The plastic hood of a drone snaps onto four studs high above the deck. Each stud needs a support.

- Deck: 1.9 mm plate with a 4.5 mm hole; an M4 × 10 screw comes up from below.
- Stud: M4 with an 8 mm shank. Its flange must sit 90.45 mm above the deck, or the hood won't close on its gasket.
- Pull: 45 N when the hood is taken off, in any direction as it tips.
- An electronics tray comes within 12 mm of the axis on one side.
- Both screws get threadlocker; the post should be the same either way up.

The yearly need is 160, and every gram counts.

This is a plain pillar, turned from 5/16 inch (7.94 mm) 6061-T6 bar and cut to 90.45 mm. The bar's own surface serves as the outside, so the lathe only faces, chamfers and drills.

The sideways pull decides the diameter. At the foot, 45 N × 90 mm is 4.1 N m, and the section left round the thread sees about 88 MPa. That is well within the alloy, and 8 mm of room remains beside the tray.

Each end has an M4 thread 10 mm deep in a hole drilled 2 mm deeper. The lower screw uses 8.1 mm of it and the stud 8 mm, so neither bottoms. With like ends there is no wrong way up. Anodising finishes it.

CAD program (FreeCAD, mm):

```python
"""Hood post."""

import FreeCAD as App
import Part
from FreeCAD import Vector

INCH = 25.4
TAP_DRILL = {2.5: 2.05, 3: 2.5, 4: 3.3}
ARM_Z = 603
PLATE_T = 1.9
GAP = 44
CEILING_Z = ARM_Z + GAP / 2
DECK_Z = CEILING_Z + PLATE_T
CROWN = (724, 72, 24, 162)
HOOD_WALL = 1.15
SNAP_SOCKET = (14, 4.5)
SNAP_STUD = (9.5, 3.5, 1)
POST_D = 5 / 16 * INCH
POST_THREAD = 10
POST_L = CROWN[0] - HOOD_WALL - SNAP_SOCKET[1] - SNAP_STUD[2] - DECK_Z
d = POST_D
length = POST_L
thread = 4
depth = POST_THREAD

part = Part.makeCylinder(d / 2, length)
part = part.makeChamfer(0.3, [e for e in part.Edges if isinstance(e.Curve, Part.Circle)])
for base, direction in (
    (Vector(0, 0, 0), Vector(0, 0, 1)),
    (Vector(0, 0, length), Vector(0, 0, -1)),
):
    part = part.cut(Part.makeCylinder(thread / 2, depth, base, direction))
    part = part.cut(Part.makeCylinder(TAP_DRILL[thread] / 2, depth + 2, base, direction))

result = part
Part.show(result)
```
